Inside the battery box of a tracked carrier, a block of cells sits beside the switchgear. We need a partition that stops the cells sliding into it when the machine stands across a 30 degree bank. That is about 90 N. 300 a year.

Datum is the box floor and the side face of the cell block, which is 297 mm long. Two steel bands round the block stand 0.5 mm proud; the upper one ends 105 mm above the floor. The nearest switchgear starts 25 mm from the cells. Near one end a recessed switch panel comes within 7 mm of them, starting about 40 mm up. Thick leads cross from the cells to the switchgear at about 135 mm. The box is 307 mm long inside, and its floor is 1.5 mm steel.

A simple angle is enough: an upright against the cells and a foot to weld to the floor. I fold it from 1.5 mm DC01, the same kind of thin steel as the floor, so the foot can be spot welded.

The upright is 105 mm high, level with the top of the upper band, so the block bears on it there, and the leads pass well above. If that band alone pushes, 90 N at 95 mm is 8.6 N m. Over a 280 mm length that gives about 81 MPa at the fold, below the steel's yield of at least 140.

The upright stands 1 mm off the cells, half of which the bands use, and is thin enough to slip past the switch panel. The foot is 22 mm, turned away from the cells, and ends 2 mm short of the switchgear. At 280 mm long it leaves 13.5 mm at each end of the box.

The part in build123d (millimetres):

```python
"""Bulkhead. z = 0 is the box floor; y = 0 is the upright's face toward the cells, 1 mm off their side, and the foot points to +y."""

from build123d import *

SKIN = 1.5
SKIN_BEND = 1.5
BULKHEAD_L, BULKHEAD_H, BULKHEAD_FOOT = 280, 105, 22


def outline(points):
    """A polygon; a third number rounds that corner."""
    if sum(a[0] * b[1] - a[1] * b[0] for a, b in zip(points, [*points[1:], points[0]])) < 0:
        points = points[::-1]
    with BuildSketch() as sketch:
        Polygon(*[p[:2] for p in points], align=None)
        for p in points:
            if len(p) > 2:
                fillet(sketch.vertices().sort_by_distance((*p[:2], 0))[0], p[2])
    return sketch.sketch


def prism(sketch, start, end, axis="Z", mode=Mode.ADD):
    """Extrudes a sketch along an axis; the sketch has the other two coordinates, in the order x, y, z."""
    plane, way = {"X": (Plane.YZ, 1), "Y": (Plane.XZ, -1), "Z": (Plane.XY, 1)}[axis]
    extrude(plane.offset(way * start) * sketch, amount=end - start, dir=plane.z_dir * way, mode=mode)


def bent_angle(foot, height, t, r):
    """Section of a bent L with its outer corner at the origin."""
    return outline([(0, height), (0, 0, r + t), (foot, 0), (foot, t), (t, t, r), (t, height)])


with BuildPart() as bulkhead:
    prism(bent_angle(BULKHEAD_FOOT, BULKHEAD_H, SKIN, SKIN_BEND), -BULKHEAD_L / 2, BULKHEAD_L / 2, "X")

result = bulkhead.part
```
